This slide takes one screw at a time from the end of a feeder's track and carries it 10 mm sideways to a hose outlet. The screws are M2.5 x 8 with 4.5 mm heads. Take x from the middle of the track's slot, with y and z from the feeder's datum: the slide runs in a channel from y 30 to 42 and z 123 to 134.5, and the screws arrive through its wall at y 42. They hang by their heads on a fixed sheet ledge, 1.21 mm thick with its top at z 131.5, which reaches into the channel from x −16 to the right; its slot leads along y 39.3 to the outlet at x −10. A small air cylinder with its face at x −42 pushes with 68 N and pulls with 51 N through an M4 thread at y 36, z 127. Feeders needed: 200 a year.

Screws rub in it at every cycle, so the slide is C45, milled from block, slit in a third set-up and nickel plated. It runs with 0.25 mm at each side and 0.2 mm above.

A notch 5 mm wide and 4.65 mm deep takes one head and no more. The ledge has to pass through the slide, so a 1.6 mm slit runs in from the right end to x −17. The notch then guides the head above the ledge and the shank below it, and the screw stays plumb.

The right end is at x 14. After the 10 mm stroke it stands at x 4, still across the waiting head, which reaches 2.25 mm. The left end is at x −29, so 3 mm remain to the cylinder when drawn in.

If a head jams, 51 N pulls on the 2.6 mm tongue above the slit. Behind the notch it is 6.9 mm wide, and pull with bending gives about 17 MPa.

CAD program (CadQuery, mm):

```python
"""Gate shuttle. Slit for the ledge: its notch takes the screw's head above that, and the shank below."""

import math
import cadquery as cq

THIN = 1.21
TRACK_TOP = 132
ROOF_Z = TRACK_TOP + 2.5  # top of the slide's channel; hanging heads pass under it
GATE_LEDGE = TRACK_TOP - 0.5
GATE_X = (-42, 28)
SHUTTLE_Y = (30, 42)
SHUTTLE_Z = 123
SHIFT = 10
GATE_CYLINDER = (36, 127)


def block(xs, ys, zs):
    size = (xs[1] - xs[0], ys[1] - ys[0], zs[1] - zs[0])
    return cq.Workplane("XY", origin=(xs[0], ys[0], zs[0])).box(*size, centered=False)


def drill_point(d):
    return d / 2 / math.tan(math.radians(59))


NOTCH_W = 5
NOTCH_D = 4.65
SHUTTLE_END, SLIT_END, SLIT_W = GATE_X[0] + SHIFT + 3, -17, 1.6
SLIT_Z = (GATE_LEDGE - THIN / 2 - SLIT_W / 2, GATE_LEDGE - THIN / 2 + SLIT_W / 2)

ys = (SHUTTLE_Y[0] + 0.25, SHUTTLE_Y[1] - 0.25)

notch = (
    cq.Workplane("XY", origin=(0, ys[1], SHUTTLE_Z))
    .rect(NOTCH_W, 2 * NOTCH_D)
    .extrude(ROOF_Z - SHUTTLE_Z)
    .edges("|Z")
    .fillet(2.3)
)
slit = block((SLIT_END, GATE_X[1]), ys, SLIT_Z)

# Tapped hole, M4, with its core drilled three pitches deeper
d, pitch, depth = 4, 0.7, 8
core, drilled = d - pitch, depth + 3 * pitch
tapped = (
    cq.Workplane("XY", origin=(SHUTTLE_END, *GATE_CYLINDER))
    .polyline([
        (0, 0),
        (0, d / 2),
        (depth, d / 2),
        (depth, core / 2),
        (drilled, core / 2),
        (drilled + drill_point(core), 0),
    ])
    .close()
    .revolve(360, (0, 0, 0), (1, 0, 0))
)

result = (
    block((SHUTTLE_END, SHIFT + 4), ys, (SHUTTLE_Z, ROOF_Z - 0.2))
    .cut(notch)
    .cut(slit)
    .cut(tapped)
)
```
